- Front wall of a boat's electronics housing, 200 a year. It is welded in place and must keep out rain and hosing.
- Datum: the centreline, and the line where the upper face of the housing's level underside meets the front of the box wall below. That wall's top edge stands 4 above it.
- End plates: 289 to each side. Their front edges run from 57 ahead and 267 up, down to 171 ahead and 34 up, then 156 ahead and 0 up, then level back to the box wall.
- End plates' shoulders: from 210 up at 289 out, to 267 up at 224 out, with both corners bent to an inside radius of 24.
- A camera head of about 6 kg sits in the top. Its underside is 237 up; its flanks are 120.5 from the centreline there and 129 at 267 up.
- A radio, 160 × 70 × 26, goes in and out through this wall.
- Its cover is 364 × 164, centred 119 up, with four M5 screws on 314 × 114 and a seal 8 wide on the same rectangle, which widens to a ring of 20 round each screw.

The wall, the short chin and the level underside are one piece of 2 mm 5052 with two bends. That leaves no weld across the front, where spray hits, and the folds stiffen a panel 578 mm wide. It is laser cut, welded to the end plates and powder coated.

The head drops into a notch in the upper edge. I cut it 1 mm below the head's underside and about half a millimetre clear at the flanks, so the head finds its place and the weld closes the gap.

The access opening is 280 × 84 mm with 10 mm corners. The radio passes with 7 mm to spare above and below, and the seal still has at least 11 mm of sheet inside it. Two millimetres is too thin for a lasting M5 thread, so the four screw points are 6.4 mm holes for clinch nuts, pressed in before welding.

The model, in OpenSCAD:

```openscad
// Bridge front. x to port, y aft, z up. The brief's datum lies at x = 0, y = -306 (BOX_FRONT), z = 658.

$fn = 96;

EPS = 0.01;
SHEET = 2;
BRIDGE_X = 289;
BRIDGE_TOP = 925;
BRIDGE_BEVEL = [224, 868];
BRIDGE_RAKE = 0.49;
SHOULDER_RADIUS = 24;
BRIDGE_FRONT = -363;
BRIDGE_CHIN = 692;
BOX_FRONT = -306;
BRIDGE_UNDERSIDE = [-462, 658];
PANEL_Z = 777;
PANEL_SCREWS = [314, 114];
PANEL_OPENING = [280, 84];
PANEL_CORNER = 10;
HEAD_BELT = 969;
HEAD_FLOOR = 897;
HEAD_X = 140;
HEAD_FLOOR_X = 119;
CLINCH_HOLE = 6.4;  // M5

function front_y(z) = BRIDGE_FRONT - BRIDGE_RAKE * (BRIDGE_TOP - z);

// The head's lower flank.
function cheek_x(z) = HEAD_FLOOR_X + (HEAD_X - HEAD_FLOOR_X) * (z - HEAD_FLOOR) / (HEAD_BELT - HEAD_FLOOR);

// Distance up the raked front from its top edge to height z.
function up_front(z) = (z - BRIDGE_TOP) * norm([1, BRIDGE_RAKE]);

function unit(v) = v / norm(v);

// The arc that rounds corner p between its neighbours a and b.
function arc(a, p, b, r, steps = 24) =
    let (u = unit(a - p), w = unit(b - p),
         half = acos(u * w) / 2,
         centre = p + unit(u + w) * r / sin(half),
         middle = atan2(-u.y - w.y, -u.x - w.x),
         sweep = -sign(cross(u, w)) * (90 - half))
    [for (i = [0:steps])
        let (t = middle + sweep * (2 * i / steps - 1))
        centre + r * [cos(t), sin(t)]];

// The points of a polygon of [u, v, corner radius].
function outline(corners) =
    let (n = len(corners), points = [for (c = corners) [c[0], c[1]]])
    [for (i = [0:n - 1])
        each corners[i][2] == 0
            ? [points[i]]
            : arc(points[(i + n - 1) % n], points[i], points[(i + 1) % n], corners[i][2])];

// An outline that is symmetric about the centre plane, from its port half.
function across(points) =
    concat(points, [for (i = [len(points) - 1:-1:0]) [-points[i][0], points[i][1], points[i][2]]]);

// The port half of the upper edge, from the notch that the head sits in to the shoulder.
function saddle(drop) =
    let (floor_z = HEAD_FLOOR - SHEET - drop, clear = SHEET + 0.5)
    [[cheek_x(floor_z) + clear, up_front(floor_z), 0],
     [cheek_x(BRIDGE_TOP) + clear, up_front(BRIDGE_TOP), 0],
     [BRIDGE_BEVEL[0], up_front(BRIDGE_TOP), SHOULDER_RADIUS],
     [BRIDGE_X, up_front(BRIDGE_BEVEL[1]), SHOULDER_RADIUS + 3]];

// Places children on the raked front at height z, with their z pointing out of it.
module on_front(z) {
    translate([0, front_y(z), z])
        rotate([atan2(1, BRIDGE_RAKE), 0, 0])
            children();
}

// The space behind the sheet, with an inside radius of one thickness at each bend.
module inside() {
    top = BRIDGE_TOP + 20;
    aft = BOX_FRONT + 20;
    offset(r = SHEET) offset(delta = -SHEET)
        polygon([
            [front_y(top), top],
            [front_y(BRIDGE_CHIN), BRIDGE_CHIN],
            BRIDGE_UNDERSIDE,
            [aft, BRIDGE_UNDERSIDE[1]],
            [aft, top]
        ]);
}

// Bent sheet, seen from the side.
module folded() {
    difference() {
        offset(r = SHEET) inside();
        inside();
        translate([BOX_FRONT, BRIDGE_UNDERSIDE[1] - 50]) square([100, 400]);
    }
}

module front_outline() {
    polygon(outline(across(concat(saddle(1), [[BRIDGE_X, up_front(BRIDGE_UNDERSIDE[1] - 50), 0]]))));
}

difference() {
    intersection() {
        rotate([90, 0, 90])
            linear_extrude(2 * BRIDGE_X + 2, center = true) folded();
        on_front(BRIDGE_TOP)
            linear_extrude(400, center = true) front_outline();
    }
    on_front(PANEL_Z)
        translate([0, 0, -EPS])
            linear_extrude(SHEET + 2 * EPS) {
                offset(r = PANEL_CORNER)
                    square(PANEL_OPENING - 2 * [PANEL_CORNER, PANEL_CORNER], center = true);
                for (i = [1, -1], j = [1, -1])
                    translate([i * PANEL_SCREWS[0] / 2, j * PANEL_SCREWS[1] / 2])
                        circle(d = CLINCH_HOLE);
            }
}
```
